- Tyre for a light solar toy car on smooth floors.
- Seat: a rim bed 22 mm across, between two lips of 23 mm that stand 8.5 mm apart. Children fit the tyre by hand, without glue.
- The car's lowest plates hang 12.5 mm below the axle and must clear the floor by at least 3 mm.
- The driven axle turns at about 95 rpm in full sun, and the car should cover a metre in 7 seconds.
- Grip: each driven wheel pushes with up to 0.1 N while it carries at least 0.35 N. A child's hand can add up to 11 N.
- Sun and dry floors; 80,000 a year.

Clearance sets the smallest diameter: 2 x (12.5 + 3) = 31 mm. I take 32.5 mm, which gives 3.75 mm under the plates. At 95 rpm it rolls pi x 32.5 x 95/60 = 162 mm/s, so a metre takes about 6 seconds.

To drive without slipping the tyre needs a friction of 0.1/0.35 = 0.3, which a soft TPE gives on a smooth floor. TPE also goes through ordinary injection moulding.

The tyre fills the 8.5 mm between the lips. Its bore is 21.4 mm, 0.6 mm under the bed, so it is stretched by 3% and grips the rim without glue, yet passes the lip by hand.

The tread is 0.3 mm higher in the middle. The mould parts at that crown, and the curve lets both halves draw off. Edges are rounded by 0.3 mm. The gate is in a side wall, away from the tread.

The model, in CadQuery:

```python
"""Tyre."""

import cadquery as cq

TYRE_D, TYRE_W, TYRE_CROWN, TYRE_EDGE = 32.5, 8.5, 0.3, 0.3
TYRE_STRETCH = 0.6  # its bore is so much under the rim's bed
RIM_BED_D = 22

bore, shoulder, wall = (RIM_BED_D - TYRE_STRETCH) / 2, TYRE_D / 2 - TYRE_CROWN, TYRE_W / 2
section = (
    cq.Sketch()
    .segment((shoulder, wall), (bore, wall))
    .segment((bore, -wall))
    .segment((shoulder, -wall))
    .arc((shoulder, -wall), (TYRE_D / 2, 0.0), (shoulder, wall))
    .assemble()
    .vertices()
    .fillet(TYRE_EDGE)
    .reset()
)
tyre = cq.Workplane("XZ").placeSketch(section).revolve(360, (0, 0, 0), (0, 1, 0))

result = tyre
```
